A robot's floor stand has four upright posts of 120 mm square tube, and this piece joins each post to the next so that the four act as one column. Measured from the stand's upright axis, the post centres lie 92 mm out in both directions, which leaves 64 mm between facing sides; the posts are 440.5 mm long between two plates, the piece's middle plane is to lie 105 mm from the axis, and the nut of a floor anchor midway between the posts, 145 mm out, needs room for a 45 mm socket. The robot's drive twists the stand with up to 2,400 N m, and a run-in on its end stop, 48 kN at 202 mm from the axis, with 9,700 N m; coolant runs down it, and 4,000 pieces are needed a year.

Separate posts would each bend when the robot twists the stand. Joined along their full height they form a closed box, so the piece is a plain strip of 64 × 440.5 mm that fills the gap from plate to plate.

The box encloses a square of about 210 mm. In a run-in on the end stop, the shear along each joint is then 9,700 / (2 × 0.21²) = 110 kN/m, or 110 N/mm. In a strip 10 mm thick that is 11 MPa, so strength does not decide the thickness. At 10 mm the outer face lies 110 mm from the axis, well short of the socket, which begins at 122 mm.

The material is mild steel S235, which welds to the posts without preheating and is painted with the stand. Laser cutting gives straight edges that meet the flat sides of the posts, so the strip needs no holes, bends or machining.

CAD program (build123d, mm):

```python
"""Web. Its middle plane is y = 0 and its lower end z = 0; the stand's axis lies 105 mm from that plane."""

from build123d import *

UP = (Align.CENTER, Align.CENTER, Align.MIN)
PEDESTAL_HIGH = 500
FOOT_PLATE_THICK = 30
TOP_PLATE_THICK = 29.5
POST_SIDE = 120
POST_AT = 92
POST_LONG = PEDESTAL_HIGH - FOOT_PLATE_THICK - TOP_PLATE_THICK
WEB_WIDE = 2 * POST_AT - POST_SIDE
WEB_THICK = 10

with BuildPart() as web:
    Box(WEB_WIDE, WEB_THICK, POST_LONG, align=UP)

result = web.part
```
